The wing of a survey drone has separate upper and lower skins that meet edge to edge along the leading edge. Something must join them from inside between the wing root and the boom. This one is for the left wing. Sizes are in mm; x runs outboard from the aircraft's centre.

- Ribs with flat faces stand at x 121 and x 347.
- The skins are 0.95 thick and 0.16 apart at the seam. The wing section is NACA 4412, with a chord of 243 at x 121 and 222 at x 347; the trailing edge is straight.
- A rib at x 235 starts 12.3 behind the leading edge.
- Air pressure at 20 m/s must not open the seam, nor heat up to 70 °C.
- It is closed in for life and cannot be reached again.
- 200 a year.

Skins under 1 mm thick offer almost no edge to glue, so the joint has to be a lap. This strip is a curved channel that lies inside the leading edge and is bonded to both skins as far as 12 mm behind it. There it stops, 0.3 mm short of the rib at x 235.

The chord falls from 243 to 222 mm along the strip, so its nose gets steadily smaller. An extrusion cannot follow that, and a bent sheet would not hold the nose shape. Sintered PA12 does, without a tool.

The wall is 0.9 mm, close to the skins' own thickness. That backs the seam without adding much weight at the front of the wing. The outside is set 0.13 mm inside the skins for glue, since their free side varies after forming. At each end 0.3 mm of play lets the strip drop between the ribs, which makes it 225.4 mm long. It stays unpainted.

The model, in CadQuery:

```python
"""Left inner nose strip.

y runs toward the tail and is 0 at the wing's straight trailing edge; z runs up from the chord plane.
"""

import math
import cadquery as cq

FORMED_GLUE = 0.13
SEAM = 0.3  # play at each end of the strip
THIN_WALL = 0.9  # wall of the strip
ROOT_X, TIP_X, ROOT_CHORD, TIP_CHORD = 108, 1020, 244, 161
WING_FOIL = (0.12, 0.04, 1.15)  # NACA 4412: thickness, camber, half the trailing edge
SKIN = 0.95  # formed ABS
NOSE_LAP = 12  # both skins are bonded to a strip that reaches so far behind the leading edge
BOOM_X = 360
CORE, CORE_END = SKIN + FORMED_GLUE, 0.97
BOOM_RIB = 26
ROOT_RIB = 13


def foil_point(share, side, chord, foil, inset=0.0):
    """A point of a NACA four-digit section as (distance behind the nose, height); side 1 is the upper face."""
    thick, camber, edge = foil

    def at(s):
        half = 5 * thick * (0.2969 * s ** 0.5 - 0.126 * s - 0.3516 * s ** 2 + 0.2843 * s ** 3 - 0.1036 * s ** 4)
        line = camber * (1 - ((s - 0.4) / (0.4 if s < 0.4 else 0.6)) ** 2)
        return s * chord, chord * line + side * (chord * half + edge * s)

    (y, z), (y2, z2) = at(share), at(share + 1e-7)
    step = math.hypot(y2 - y, z2 - z)
    return y + inset * side * (z2 - z) / step, z - inset * side * (y2 - y) / step


def foil_points(chord, foil, inset=0.0, end=1.0, count=14):
    """From the upper trailing edge round the nose to the lower one."""
    return [foil_point(end * (1 - math.cos(math.pi / 2 * k / count)), 1 if k >= 0 else -1, chord, foil, inset) for k in range(count, -count - 1, -1)]


def wing_chord(x):
    return ROOT_CHORD + (TIP_CHORD - ROOT_CHORD) * (x - ROOT_X) / (TIP_X - ROOT_X)


def wing_points(x, inset=0.0, end=1.0):
    return [(y - wing_chord(x), z) for y, z in foil_points(wing_chord(x), WING_FOIL, inset, end)]


def wing_body(x0, x1, inset=0.0, end=1.0):
    root, tip = wing_points(x0, inset, end), wing_points(x1, inset, end)
    return (
        cq.Workplane("YZ", origin=(x0, 0, 0))
        .spline(root, parameters=list(range(len(root))))
        .close()
        .workplane(offset=x1 - x0)
        .spline(tip, parameters=list(range(len(tip))))
        .close()
        .loft(ruled=True)
    )


def nose_strip(x0, x1):
    """Lies in the leading edge between two sintered ribs, and laps the seam of the skins."""
    return (
        cq.Workplane("XY")
        .polyline([
            (x0 + SEAM, NOSE_LAP - wing_chord(x0)),
            (x0 + SEAM, -ROOT_CHORD),
            (x1 - SEAM, -ROOT_CHORD),
            (x1 - SEAM, NOSE_LAP - wing_chord(x1)),
        ])
        .close()
        .extrude(20, both=True)
        .intersect(wing_body(x0, x1, CORE, CORE_END))
        .cut(wing_body(x0, x1, CORE + THIN_WALL, 0.88))
    )


result = nose_strip(ROOT_X + ROOT_RIB, BOOM_X - BOOM_RIB / 2)
```
